- The last piece of a 210 kg robot: it joins the gripper to the output of the last gear unit.
- Datum: the gear unit's output face, 144 mm across, with a 50 mm spigot 6 mm high and twelve M8 threads, 16 mm deep, on a 122 mm circle.
- The unit's fixed case surrounds that face and starts 2 mm behind it.
- Tool side, 20 mm from the datum, to ISO 9409-1-160-6-M10: a 200 mm face, a 100 H7 centring bore 8 mm deep, six M10 threads on a 160 mm circle, and a 10 H7 dowel hole on that circle.
- A sprung gauge pin points at the rim, 15 mm behind the tool face and 45° clockwise from the dowel as seen from the tool. It must find zero there.
- Loads: 2,060 N of payload, 2,100 Nm peak about the axis, 3,700 Nm peak in bending.
- Weld dust and water jets. 1,000 a year.

Both faces are given, so what remains is to carry the torque through 20 mm. Twelve M8 screws at 25 kN hold 12 x 25 x 0.15 x 0.061 = 2.7 kNm by friction, against 2.1. In bending the worst screw sees about 2 x 3,700 / (12 x 0.061) = 10 kN, well under its preload.

Under each head the pressure is 25,000 N on 69 mm², about 360 MPa. That would crush common aluminium, so the flange is 42CrMo4, turned in two chuckings, drilled on the mill and blackened.

The heads sink 9 mm into the tool face, which puts them 1 mm below it and leaves 11 mm of steel underneath. Their counterbores stay 3.5 mm clear of the centring bore. The M10 threads are blind and 12 mm deep, and their drill stops 2 mm short of the back. The fixed case lies only 2 mm behind the flange, so in through threads a tool screw that reaches in more than 22 mm would press on it, jam the axis and could leave the gripper loose. Blind threads keep any screw off the case. One that is too long would still bottom and leave the gripper loose, so before the flange is made, its drawing and the robot's manual must call for a reach of 10 to 12 mm. Even 10 mm, one diameter, is enough in this steel for the screw to break before the thread strips.

A 50 mm bore takes the spigot. For the gauge, an 8 mm drill point leaves a cone in the rim, in which the pin reads lowest at zero.

The model, in build123d:

```python
"""Tool flange."""

from math import acos, cos, radians, sin, tan
from typing import NamedTuple
from build123d import *

FLANGE_X = 230
PITCH = {3: 0.5, 4: 0.7, 5: 0.8, 6: 1, 8: 1.25, 10: 1.5, 12: 1.75, 16: 2, 20: 2.5, 24: 3}
FINE = {10: 1, 12: 1.5, 16: 1.5, 20: 1.5}  # ports to ISO 9974, plugs to DIN 908, and bulkhead fittings
CLEAR = {3: 3.4, 4: 4.5, 5: 5.5, 6: 6.6, 8: 9, 10: 11, 12: 13.5, 16: 17.5, 20: 22, 24: 26}
HEAD = {3: 5.5, 4: 7, 5: 8.5, 6: 10, 8: 13, 10: 16, 12: 18, 16: 24, 20: 30}
WASHER = {8: (8.4, 16, 1.6), 10: (10.5, 20, 2), 12: (13, 24, 2.5), 16: (17, 30, 3)}  # bore, outside, thickness
DRILL_POINT, LARGE_DRILL_POINT = 0.18, 0.3  # heights of a 140 and a 118 degree point, in diameters
O, X, Y, Z = Vector(0, 0, 0), Vector(1, 0, 0), Vector(0, 1, 0), Vector(0, 0, 1)


def frame(at, up):
    """The plane at a point that faces up; its x is X, or Y where it faces along X."""
    return Plane(at, x_dir=Y if abs(up.X) > 0.9 else (X - up * up.X), z_dir=up)


def polar(r, angle, centre=(0, 0)):
    return centre[0] + r * cos(radians(angle)), centre[1] + r * sin(radians(angle))


def ring(at, up, r, count, start=0):
    """Points on a pitch circle: so many at even steps, or at the listed angles."""
    angles = [start + 360 * k / count for k in range(count)] if isinstance(count, int) else count
    return [frame(at, up).from_local_coords(polar(r, a)) for a in angles]


def outline(corners):
    """A sketch through corners (u, v) or (u, v, radius)."""
    points, turns = [Vector(*c[:2]) for c in corners], []
    for k, (p, corner) in enumerate(zip(points, corners)):
        a, b = (points[k - 1] - p).normalized(), (points[(k + 1) % len(points)] - p).normalized()
        if len(corner) < 3:
            turns.append([p])
            continue
        half, r = acos(a.dot(b)) / 2, corner[2]
        turns.append([p + a * (r / tan(half)), p + (a + b).normalized() * (r / sin(half) - r), p + b * (r / tan(half))])
    edges = []
    for turn, following in zip(turns, turns[1:] + turns[:1]):
        if len(turn) == 3:
            edges.append(Edge.make_three_point_arc(*turn))
        if (turn[-1] - following[0]).length > 1e-6:
            edges.append(Edge.make_line(turn[-1], following[0]))
    return Face(Wire(edges))


def round_solid(profile, at=O, up=Z):
    return frame(at, up).location * Solid.revolve(Plane.XZ * outline(profile), 360, Axis.Z)


def turned(profile, at=O, up=Z, mode=Mode.ADD):
    """Revolves a profile of (radius, height) about up."""
    add(round_solid(profile, at, up), mode=mode)


def tube(r0, r1, z0, z1):
    return [(r0, z0), (r1, z0), (r1, z1), (r0, z1)]


class Holes(NamedTuple):
    """Drilled holes from the points down. thread: (diameter, length), coarse or fine; sink: (diameter, height) of a counterbore above them; sharp: a 118 degree point."""
    points: list
    up: Vector
    d: float
    depth: float
    thread: tuple = ()
    sink: tuple = ()
    reamed: bool = False
    sharp: bool = False
    fine: bool = False

    @property
    def pitch(self):
        return (FINE if self.fine else PITCH)[self.thread[0]]

    def solids(self):
        r = self.d / 2
        steps = [(0, -self.depth - (LARGE_DRILL_POINT if self.sharp or self.d >= 30 else DRILL_POINT) * self.d), (r, -self.depth)]
        if self.thread:
            steps += [(r, -self.thread[1]), (self.thread[0] / 2, -self.thread[1])]
        mouth = steps[-1][0]
        steps += [(mouth, 0), (self.sink[0] / 2, 0), (self.sink[0] / 2, self.sink[1])] if self.sink else [(mouth, 1)]
        hole = round_solid([*steps, (0, steps[-1][1])])
        return [place * hole for place in self.places()]

    def places(self, lift=0):
        return [frame(Vector(p) + self.up * lift, self.up).location for p in self.points]


def tapped(points, up, m, length, sink=()):
    return Holes(points, up, m - PITCH[m], length + 3 * PITCH[m], (m, length), sink)


def cleared(points, up, m, depth, sunk=0, washer=False):
    seat = WASHER[m][1] + 1 if washer else HEAD[m] + (2 if m > 5 else 1)
    return Holes(points, up, CLEAR[m], depth + 1, sink=(seat, sunk) if sunk else ())


def zero_notch(at, up):
    """The cone of a drill's point, in which the gauge's pin reads lowest."""
    return Holes([at], up, 8, 0.5, sharp=True)


def machine(cuts):
    add([solid for cut in cuts.values() for solid in cut.solids()], mode=Mode.SUBTRACT, clean=False)


A6_CARRIER = (61, 12, 15)
A6_GAUGE_ANGLE = -45
A6_GAUGE_X = FLANGE_X - 15
FLANGE_T = 20
TOOL_FLANGE = [(25, 1), (26, 0), (99, 0), (100, 1), (100, FLANGE_T - 1), (99, FLANGE_T), (51, FLANGE_T), (50, FLANGE_T - 1), (50, FLANGE_T - 8), (25, FLANGE_T - 8)]
FLANGE_CUTS = {"tool threads": tapped(ring(Z * FLANGE_T, Z, 80, 6, 30), Z, 10, 12),  # blind, to keep long screws off the gear unit's fixed case
               "dowel": Holes([(80, 0, FLANGE_T)], Z, 10, 12, reamed=True),
               "zero notch": zero_notch((*polar(100, A6_GAUGE_ANGLE), FLANGE_T + A6_GAUGE_X - FLANGE_X), Vector(polar(1, A6_GAUGE_ANGLE))),
               "carrier screws": cleared(ring(Z * (FLANGE_T - 9), Z, *A6_CARRIER), Z, 8, FLANGE_T - 9, 10)}
profile = TOOL_FLANGE
cuts = FLANGE_CUTS
grooves = ()

with BuildPart() as part:
    turned(profile)
    for r, z, width in grooves:
        turned(tube(r, r + 20, z, z + width), mode=Mode.SUBTRACT)
    if cuts:
        machine(cuts)

result = part.part
```
